Eighteen TO-247 transistors and diodes are clamped to an earthed heat sink. We need one part to place them, their insulating pads and their clips, so that a circuit board can be lowered over the legs afterwards.

Datum: sink face, middle of the clip row.

- Clip screws: x = ±16, ±48, ±80, ±112 at y = 0. A ninth, at (-86, -71), is turned 90°.
- Each clip is 12 wide and presses two devices, centred 24 to either side of its screw.
- Devices: 16 × 21 × 5. Pads: 28 × 35 × 1, centred 25 from the screw, with 0.1 of paste on both faces.
- Legs pass 3.6 above the sink; the board's holes give them about 0.2 of play.
- M4 threads free for you at (±62.4, 0). A 4 mm temperature probe enters the sink at (32, 0).
- Window around it all: x ±131, y ±45, plus a bay x -131 to -41 down to y -87.5. Its corners have radius 5.

60,000 a year, near 85 °C.

One moulding in PBT-GF30 covers the whole field. It insulates, holds its size at 85 °C, and sets all eighteen positions from one tool.

It is 3 thick, so the legs clear it by 0.6. The outline stays 0.4 inside the window.

Pockets in the sole, 1.1 deep, take each pad with its lower paste. They leave 0.3 round the pad, and walls of about 3 remain between neighbours. The pads can't creep sideways, and the frame covers their margins.

Above, nine openings each take two devices and their clip, with 0.2 of play all round. The devices stand from 1.2 to 6.2, so the frame guides their lowest 1.8 mm. That play matches what the board's holes allow, but the frame's own screw holes let it shift another 0.25. A jig set on the threads that will hold the board must therefore keep the frame in place while its screws are tightened; then the legs enter.

Two 4.5 holes fix the frame with M4 screws, and a 5.5 hole passes the probe. Pockets open downward and openings upward, so the mould needs no slide.

The part in CadQuery (millimetres):

```python
"""Device frame. The carrier on the sink. Its sole holds the pads; over them, each opening places two devices and their clip.
The devices are clamped first, and the power board is then lowered over their legs and soldered, so that no joint carries their height's error.
The sink's face is z = 0; the middle of the clip row, the brief's datum, lies at x = 0, y = 5."""

import math

import cadquery as cq

DRAFT = 1
SMALL_BLEND = 0.6
M4_CLEAR = 4.5
FIN_PITCH = 10.4
STAGE_Y, STAGE_PITCH, STAGE_COUNT, STAGE_WINDOW = 5, 32, 8, (262, 90)
STAGE_X = [(k - (STAGE_COUNT - 1) / 2) * STAGE_PITCH for k in range(STAGE_COUNT)]
REVERSE_AT, REVERSE_BAY = ((STAGE_WINDOW[1] - STAGE_WINDOW[0]) / 2, -66), -82.5  # the reverse diodes' clip, and the lower edge of their bay in the window
CLIP_SEATS = [
    *[cq.Location((x, STAGE_Y, 0)) for x in STAGE_X],
    cq.Location((*REVERSE_AT, 0), (0, 0, 1), 90),
]
DEVICE = (16, 21, 5)
DEVICE_AT = 24
PAD, PAD_AT, PAD_CORNER, PAD_PLAY = (28, 35, 1), 25, 1.5, 0.3  # it keeps the device's tab and legs 6 or more from the sink
PASTE = 0.1  # on both faces of each pad
CLIP_WIDE = 12
FRAME_INSET, FRAME_THICK, FRAME_PLAY, FRAME_SCREWS = 0.4, 3, 0.2, [(s * 6 * FIN_PITCH, STAGE_Y) for s in (-1, 1)]
BOOST_X, *PHASE_X = [(a + b) / 2 for a, b in zip(STAGE_X[::2], STAGE_X[1::2])]  # each stage takes two clips
PROBE_AT = (PHASE_X[1], STAGE_Y)
PROBE_HOLE = (4.5, 5)


def stage_field(inset):
    """The part of the sink that carries devices: the row of the stages, and under its left end the bay of the reverse diodes"""
    x, y = (size / 2 for size in STAGE_WINDOW)
    left, right, bay_right = -x + inset, x - inset, REVERSE_AT[0] + y - inset
    bottom, row_bottom, top = REVERSE_BAY + inset, STAGE_Y - y + inset, STAGE_Y + y - inset
    outer, inner = 5 - inset, 5 + inset  # radii of the outward corners and of the inward one
    return (
        cq.Workplane("XY")
        .moveTo(left + outer, bottom)
        .lineTo(bay_right - outer, bottom)
        .tangentArcPoint((outer, outer))
        .lineTo(bay_right, row_bottom - inner)
        .tangentArcPoint((inner, inner))
        .lineTo(right - outer, row_bottom)
        .tangentArcPoint((outer, outer))
        .lineTo(right, top - outer)
        .tangentArcPoint((-outer, outer))
        .lineTo(left + outer, top)
        .tangentArcPoint((-outer, -outer))
        .lineTo(left, bottom + outer)
        .tangentArcPoint((outer, -outer))
        .close()
    )


def frame_pockets():
    """The pads' pockets in the frame's sole, for one clip."""
    depth = PASTE + PAD[2]
    flare = depth * math.tan(math.radians(5))  # the pockets widen towards the sink
    return (
        cq.Workplane("XY")
        .rarray(1, 2 * PAD_AT, 1, 2)
        .rect(PAD[0] - 2 * PAD_CORNER, PAD[1] - 2 * PAD_CORNER)
        .offset2D(PAD_CORNER + PAD_PLAY + flare)
        .extrude(depth, taper=5)
        .faces(">Z")
        .edges()
        .fillet(PAD_PLAY)
    )


seat = (
    cq.Sketch()
    .rect(CLIP_WIDE + 2 * FRAME_PLAY, 2 * DEVICE_AT)
    .rarray(1, 2 * DEVICE_AT, 1, 2)
    .rect(DEVICE[0] + 2 * FRAME_PLAY, DEVICE[1] + 2 * FRAME_PLAY)
    .reset()
    .clean()
    .vertices()
    .fillet(SMALL_BLEND)
    .reset()
)
opening = cq.Workplane("XY").placeSketch(seat).extrude(FRAME_THICK, taper=-DRAFT)
pockets = frame_pockets()

frame = stage_field(FRAME_INSET).extrude(FRAME_THICK, taper=DRAFT)
for place in CLIP_SEATS:
    frame = frame.cut(cq.Workplane(obj=pockets.val().moved(place)))
    frame = frame.cut(cq.Workplane(obj=opening.val().moved(place)))
for places, size in ((FRAME_SCREWS, M4_CLEAR), ([PROBE_AT], PROBE_HOLE[0] + 1)):
    frame = frame.cut(cq.Workplane("XY").pushPoints(places).circle(size / 2).extrude(FRAME_THICK))

result = frame
```
